- Keeps a spilled cup out of a computer housing where a monitor post passes through its lid.
- Datum: the post's axis, at the top of the raised rim round the opening.
- Post: 90 mm wide, 40 mm deep, corners 4 mm, powder coated.
- Rim: 129 mm wide on the outside, from 38 mm in front of the axis to 60 mm behind. Its rear face runs on down the lid's back, sloping out to 63 mm.
- Opening: 98 mm wide, and open to the rear down the lid's whole back.
- The tub's edge lies 36 mm below the datum and, at the rear, 52 mm behind the axis; water must fall outside it.
- For service this part moves up the post by hand, without tools.
- Disinfectant, room temperature, no load.
- 100 a year.

It has to seal on the post yet slide up it, so a soft sheet that grips by its own stretch does the job without clamp or glue. EPDM stands disinfectant. At 100 a year a moulded bellows isn't worth its tool: this is cut from 3 mm unvulcanised sheet and cured over a form, which gives it its one bend.

The cutout is 89 x 39 mm, 1 mm smaller than the post each way. That stretches the rubber by 1 to 3%, enough to touch all round and still slide.

The flat part is 140 mm wide and starts 43 mm in front of the axis, so it laps over the rim by about 5 mm at the front and sides.

At the rear the opening has no sill, so the sheet turns down there and hangs against the lid's back. The tail is 46 mm long and ends 10 mm below the tub's edge; water leaves it outside. Free corners are rounded to 10 mm.

The part in OpenSCAD (millimetres):

```openscad
// Post collar. Rubber flashing on z = 0: it grips the post, laps over the coaming and hangs over the slot's open end. It slides up the post to free the lid. The post's axis stands at x = 0, y = 165, and the rear is toward +y.

$fn = 96;

eps = 0.01;

coaming_r = 10;

// the post collar: its width, front edge, back and hanging tail
wide = 140;
start = 122;
back = 228;
tail = 46;
apron_t = 3;
apron_bend = 5;
apron_grip = 1;

post = [90, 40];
post_y = 165;
post_r = 4;


function arc(centre, r, from, to, steps = 24) =
    [for (i = [0 : steps])
        let (a = from + (to - from) * i / steps)
        centre + r * [cos(a), sin(a)]];


module rounded_rectangle(size, r) {
    offset(r = r)
        square([size[0] - 2 * r, size[1] - 2 * r], center = true);
}


// The waste outside a rounded corner at the origin; the part lies toward +x, +y.
module corner_waste(r) {
    difference() {
        translate([-eps, -eps])
            square(r + eps);
        translate([r, r])
            circle(r);
    }
}


// A bent strip, drawn in (y, z) and extruded along x.
module folded() {
    bend = [back - apron_bend, -apron_bend];
    translate([-wide / 2, 0, 0])
        rotate([90, 0, 90])
            linear_extrude(wide)
                polygon(concat(
                    [[start, 0]],
                    arc(bend, apron_bend, 90, 0),
                    [[back, -tail], [back + apron_t, -tail]],
                    arc(bend, apron_bend + apron_t, 0, 90),
                    [[start, apron_t]]
                ));
}


module collar() {
    difference() {
        folded();

        for (s = [0, 1])
            mirror([s, 0, 0]) {
                // front corners
                translate([-wide / 2, start, -eps])
                    linear_extrude(apron_t + 2 * eps)
                        corner_waste(coaming_r);
                // lower corners of the tail
                translate([-wide / 2, back + apron_t + eps, -tail])
                    rotate([90, 0, 0])
                        linear_extrude(apron_t + 2 * eps)
                            corner_waste(coaming_r);
            }

        // post opening
        translate([0, post_y, -eps])
            linear_extrude(apron_t + 2 * eps)
                rounded_rectangle([post[0] - apron_grip, post[1] - apron_grip], post_r);
    }
}


collar();
```
